Under a chair's seat, a coil spring pushes up against a fixed steel plate while a 10 mm bolt runs down through both. Please design the piece between spring and plate. It centres the spring and steadies the bolt.

The datum is the plate's underside, at the centre of its 28 mm hole. The plate is 4.76 mm thick and nothing may stand above it. The spring is 46.5 mm outside and 33.9 inside, and presses with up to 1,750 N.

The bolt hangs from a cross pivot 11.6 mm above the datum. As the seat reclines, that pivot moves to 33.1 mm above and 8.5 mm rearward, so the bolt slides and leans. A nut's boss on the bolt, 25 mm across, leans with it and comes up to 27.4 mm below the datum at its edge. The piece should run without grease. 20,000 a year.

The bolt slides and rocks in this piece under spring load, so I use acetal, which runs dry on steel. The spring's ring of about 800 mm² puts only 2.2 MPa on the 1.5 mm flange.

Guiding the bolt low keeps it straighter. Level with the plate it would lean 14 degrees at full recline; at 22.5 mm below, it leans atan(8.5 / 55.6) = 8.7. So a tapering snout reaches down 23.5 mm, which clears the nut's boss. Only its last 2 mm guide the bolt, in a bore of 10.6 mm, short enough for the bolt to rock. Above that the bore flares to 24 mm.

A 27.7 mm spigot stands 3 mm into the plate's hole, and a 32.4 mm shoulder centres the coil. All of it opens along one axis, so it is moulded in a two-part tool, gated at the flange.

The model, in CadQuery:

```python
"""Spring cap. Centres the spring under the bridge, and guides the bolt in its tip."""

import cadquery as cq

SHEET = 3.42
CHANNEL_TOP = 18.5
BRIDGE_T = 4.76
BRIDGE_HOLE = 28
BOLT_D = 10
SPRING_D = 46.5
SPRING_WIRE = 6.3
CAP_FLANGE, GUIDE_Z = 1.5, -12.5
WEB = CHANNEL_TOP - SHEET
BRIDGE_Z = WEB - 0.3 - BRIDGE_T


def turned(*profile):
    """A body of revolution about z, from corners (diameter, z)."""
    return (
        cq.Workplane("XZ")
        .polyline([(d / 2, z) for d, z in profile])
        .close()
        .revolve(360, (0, 0, 0), (0, 1, 0))
    )


def spring_cap_room():
    tip = GUIDE_Z - BRIDGE_Z
    return turned((0, tip - 1), (BOLT_D + 0.6, tip - 1), (BOLT_D + 0.6, tip + 1), (BRIDGE_HOLE - 4.5, -4), (BRIDGE_HOLE - 4, 3), (0, 3))


spigot, coil, tip = BRIDGE_HOLE - 0.3, SPRING_D - 2 * SPRING_WIRE - 1.5, GUIDE_Z - BRIDGE_Z - 1

result = (
    turned((0, 3), (spigot - 0.2, 3), (spigot, 0), (SPRING_D, 0), (SPRING_D, -CAP_FLANGE), (coil, -CAP_FLANGE), (coil - 0.3, -4),
           (spigot, -5), (BOLT_D + 5, tip), (0, tip))
    .edges(cq.selectors.BoxSelector((-1, -1, -5.1), (1, 1, -4.9)))
    .fillet(1)
    .cut(spring_cap_room())
)
```
